One side of a robot's forearm holds a toothed belt in an open tray, and this cover keeps spatter, dust and fingers out. Measured from the wrist axis, x forward and z up, the tray's machined rim runs from x −624 to a round tip of 52 mm radius. Its upper edge is a smooth curve through (−512, 2), (−362, 3), (−182, 27) and (−8, 51.4), its lower edge one through (−512, −100), (−322, −103), (−162, −84) and (10, −51), and behind x −512 both run on straight. The rim is 6 mm wide, with rear corners of 30 mm radius. It has M4 threads, in 12 mm bosses level with its face, at (−606, −84), (−474, −94.5), (−322, −96), (−192, −82), (−80, −62), (45, 0), (−80, 34), (−192, 18), (−322, −1), (−474, −6) and (−606, −12). On the wrist axis a pulley's hub stands 10.5 mm out of the rim. The forearm gets knocked against steel frames, and must stay within 40 mm of the rim's face. 1,000 a year.

The cover is a shallow dish, 676 mm long, that follows the forearm's outline. It is 16 mm high with a 3.5 mm top, so 12.5 mm is free inside and the pulley's hub clears by 2 mm.

Spatter and knocks rule out thin plastic. A356 in sand needs only a pattern, whereas a press tool for a dish this long would be hard to pay off at 1,000 a year. The sides have draft, and the outer rim is rounded to 7 mm so that it slides off an obstacle.

Each of the eleven screws has its own pillar inside. The heads sit in 9 mm counterbores, 8 mm above the rim, so they end 4 mm below the flat top. Nine of the counterbores run out into the rounded rim, where the mouth lies 2 mm lower. A 1 mm chamfer would miss it there and leave a sharp edge over a quarter of each mouth, so the chamfers are 3 mm deep, which is about 1 mm below that edge and still 1 mm above the heads. The corner left there is about square, and is deburred like any other. Apart from the screw holes, only the joint face is machined, flat enough to close on the tray's rim. The pattern leaves 3 mm to take off there, for 1.5 mm would be too little for a sand casting of this length, which may warp by more.

CAD program (CadQuery, mm):

```python
"""Left cover. The wrist axis is at x = 942, z = 0; y points left, out of the tray, whose rim is at y = 108."""

import math
import cadquery as cq

UPPER_ARM = 942
CLEARANCE = 4.5  # M4, ISO 273 medium
STOCK = 3  # left on a casting where it is machined
MOUTH_BEVEL = 3  # reaches below a counterbore's low side, in the rounded rim

FORK_ROOT = 274
PRONG_OUTER = 108
COVER_HEIGHT = 16
COVER_WALL = 3.5
TIP_R, COVER_REAR, COVER_COUNTERBORE = 52, 318, 9
TOP_LINE = [(430, 2), (580, 3), (760, 27), (UPPER_ARM - 8, 51.4)]
BOTTOM_LINE = [(430, -100), (620, -103), (780, -84), (UPPER_ARM + 10, -51)]
COVER_SCREWS = [(336, -84), (468, -94.5), (620, -96), (750, -82), (862, -62), (UPPER_ARM + TIP_R - 7, 0), (862, 34), (750, 18), (620, -1), (468, -6), (336, -12)]


def prong_outline(y, rear, inset=0):
    """The forearm's outline from the side: a band that rises to the round tip."""
    top, bottom = [(x, z - inset) for x, z in TOP_LINE], [(x, z + inset) for x, z in BOTTOM_LINE]
    band = (
        cq.Workplane("XZ", origin=(0, y, 0))
        .spline(top, tangents=[(1, 0), (1, 0.15)])
        .threePointArc((UPPER_ARM + TIP_R - inset, 0), bottom[-1])
        .spline(bottom, tangents=[(1, -0.03), (1, 0.2)])
        .polyline([top[0], (rear + inset, top[0][1]), (rear + inset, bottom[0][1] + 0.03 * (bottom[0][0] - rear - inset)), bottom[0]])
        .wire()
        .val()
    )
    face = cq.Face.makeFromWires(band)
    corners = [v for v in face.Vertices() if v.X < rear + inset + 1]
    return face.fillet2D(30 - inset, corners).outerWire()


def cover_dish(low, top, inset, radius):
    """A drafted dish on the forearm's outline, with a rounded rim."""
    steps = [(low, 0), (top - radius, 0.3)] + [(top - radius + radius * math.sin(a), 0.3 + radius * (1 - math.cos(a))) for a in (math.pi / 8, math.pi / 4, 3 * math.pi / 8, math.pi / 2)]
    sections = [prong_outline(PRONG_OUTER + h, COVER_REAR, inset + more) for h, more in steps]
    return cq.Workplane(obj=cq.Solid.makeLoft(sections, True))


# The cover's outer face, looking left
outside = cq.Plane(origin=(0, PRONG_OUTER + COVER_HEIGHT, 0), xDir=(1, 0, 0), normal=(0, 1, 0))
screws = [(x, -z) for x, z in COVER_SCREWS]


def cones(d0, d1, z0, z1):
    """A cone at every screw, between two heights over the outer face."""
    cone = cq.Solid.makeCone(d0 / 2, d1 / 2, z1 - z0, cq.Vector(0, 0, z0), cq.Vector(0, 0, 1))
    return cq.Workplane(outside).pushPoints(screws).eachpoint(lambda loc: cone.moved(loc), True)


# Casting, with a boss around each screw
bosses = cones(13, 14, -COVER_HEIGHT - STOCK - 1, 0)
room = cover_dish(-STOCK - 0.5, COVER_HEIGHT - COVER_WALL, COVER_WALL + 1, 3).cut(bosses)
casting = cover_dish(-STOCK, COVER_HEIGHT, 0, 7).cut(room)

# Machined rim face
side_face = (
    cq.Workplane("XZ", origin=((FORK_ROOT + UPPER_ARM + TIP_R) / 2, PRONG_OUTER, -26))
    .rect(UPPER_ARM + TIP_R - FORK_ROOT + 10, 170)
    .extrude(STOCK)
)

# Screw holes, with bevelled mouths
mouth = COVER_COUNTERBORE + 2 * MOUTH_BEVEL
cover = (
    casting.cut(side_face)
    .copyWorkplane(cq.Workplane(outside))
    .pushPoints(screws)
    .cboreHole(CLEARANCE, COVER_COUNTERBORE, COVER_HEIGHT - 8)
    .cut(cones(0, mouth + 2, -mouth / 2, 1))
)

result = cover
```
